- Seats an ultrasonic sensor in the outer skin of a robot and aims it at the ground ahead or astern.
- Datum: the centre of a round port, 42 mm across, on the outside of a plastic skin 2.5 mm thick and slightly curved.
- The skin leans back about 15° at the nose and 3° at the tail. At the nose it bends about 17 mm below the port's centre, and stands 12° steeper below the bend. One design must serve both, with the beam 10° to 30° below level.
- Sensor: a sealed cylinder, 16 mm across and 11 mm long, with its lead at the back. It goes in from the front and is glued.
- Rain must not run on to the sensor's face.
- Fitted from inside the skin.
- Outdoors, sun to 60 °C. No load but its own weight.
- Four in each robot, 600 a year.

One shape has to suit two slopes of skin. Tipping the sensor 28° from the skin's normal gives about 13° below level at the nose and 25° at the tail.

The body is a dish with a slanted cone growing out of it. That would need a mould with angled slides, so it is printed in PA12.

The mouth is cut at 50°, steeper than the sensor, so its upper lip overhangs the face and sheds rain. It widens from 16.5 mm at the sensor to 21 mm and has a 2 mm wall at the rim.

A 45.9 mm flange lies behind the port. It stands 1.4 mm clear of a flat wall's back, which leaves room for adhesive on the curved skin; below the bend at the nose, about 0.1 mm of it is left at the flange's edge. The sensor's pocket is 11 mm deep, and an 8 mm hole behind it passes the lead.

Printed PA12 is true to about 0.3 mm. The neck is therefore 41.4 mm, with 0.6 mm of play in the port, and the pocket is 16.5 mm, with 0.5 mm for the sensor; adhesive fills both. With only 0.1 mm of play, many would not go together.

CAD program (CadQuery, mm):

```python
"""Sonar cone. Points the sensor below level, under a slanted mouth that keeps rain off it; it is bonded into its port from behind. z points out of the skin, and y up along it."""

import cadquery as cq

WALL = 2.5
PORT_D = 42

PORT_R = PORT_D / 2 - 0.3  # the neck's; printed PA12 is true to about 0.3
PORT_DISH = [(0, -6), (PORT_R + 2.25, -6), (PORT_R + 2.25, -WALL - 1.4), (PORT_R, -WALL - 1.4), (PORT_R, -0.2), (PORT_R - 1, -0.2), (PORT_R - 4.5, -3), (0, -3)]
SONAR_AT, SONAR_D = cq.Workplane(cq.Plane(cq.Location((0, -7.5, 7), (28, 0, 0)))), 16  # on the sensor's axis, 2 in front of its face
SONAR_MOUTH_AT, SONAR_MOUTH = cq.Workplane(cq.Plane(cq.Location((0, -9, 9.5), (50, 0, 0)))), (21, 25)
POCKET_R = SONAR_D / 2 + 0.25  # with play for the print, as at the neck

mouth = (
    cq.Workplane(SONAR_AT.workplane(offset=-2).plane)
    .circle(POCKET_R)
    .copyWorkplane(SONAR_MOUTH_AT)
    .circle(SONAR_MOUTH[0] / 2)
    .loft()
)

dish = cq.Workplane("XZ").polyline(PORT_DISH).close().revolve(360, (0, 0), (0, 1))
hood = (
    cq.Workplane("XY", origin=(0, 0, -3))
    .circle(PORT_R - 4.5)
    .copyWorkplane(SONAR_MOUTH_AT)
    .circle(SONAR_MOUTH[1] / 2)
    .loft()
)
holder = SONAR_AT.workplane(offset=-15).circle((SONAR_D + 4) / 2).extrude(9, combine=False)
pocket = SONAR_AT.workplane(offset=-2).circle(POCKET_R).extrude(-11, combine=False)
cable_hole = SONAR_AT.workplane(offset=-2).circle(4).extrude(-38, combine=False)

result = dish.union(hood).union(holder).cut(mouth).cut(pocket).cut(cable_hole)
```
